Short spray booms hang under a drone's rotors. Each has a middle fitting and a nozzle at either end, and a straight arm joins each nozzle to the middle.

- From the middle fitting's centre to the nozzle holder's centre: 166 mm, sloping down 13°.
- Both fittings have round sockets of 20.3 mm at the shoulder, which draft widens to 20.6 mm toward the mouth. Their shoulders lie 15 mm from the fitting's centre, and they hold the arm over 17 mm.
- The liquid runs in a hose outside, so the arm carries no pressure.
- The nozzle, its valve and elbow weigh 68 g. The nozzle's tip hangs 77 mm straight below the holder's centre.
- Allow for a 100 N push on the nozzle when someone catches it while loading.
- Fertiliser and pesticide spray. 1,600 a year.

The sockets settle the outside: 20 mm across, and 166 - 2 x 15 = 136 mm long from shoulder to shoulder. What is left to choose is material and wall.

The push governs. It bends the arm most at the nozzle's tip, which lies 131 mm out from the middle socket's mouth and 107 mm below it. That is a lever of 169 mm, so 100 N gives up to 16.9 N m. A 1 mm wall has a section modulus of 270 mm³, hence 63 MPa, which 6061-T6, with a yield strength of 240 MPa, carries with a factor of 3.8. It weighs about 22 g, and every gram here hangs at the end of a long arm.

Drawn tube is sawn square and anodised against the spray. There are no holes: adhesive in the sockets' play holds both ends, and a hole at the socket's mouth would weaken it where it bends most.

CAD program (FreeCAD, mm):

```python
"""Branch tube."""

import math
import FreeCAD as App
import Part
from FreeCAD import Vector

BRANCH_D = 20
BOOM_WALL = 1
BOOM_HALF = 162
BOOM_SLOPE = 13
BRANCH_GAP = 15
BRANCH_LENGTH = round(BOOM_HALF / math.cos(math.radians(BOOM_SLOPE))) - 2 * BRANCH_GAP


def rod(d, z0, z1):
    return Part.makeCylinder(d / 2, z1 - z0, Vector(0, 0, z0))


d = BRANCH_D
wall = BOOM_WALL
start = 0
end = BRANCH_LENGTH

tube = rod(d, start, end).cut(rod(d - 2 * wall, start, end))

result = tube
Part.show(result)
```
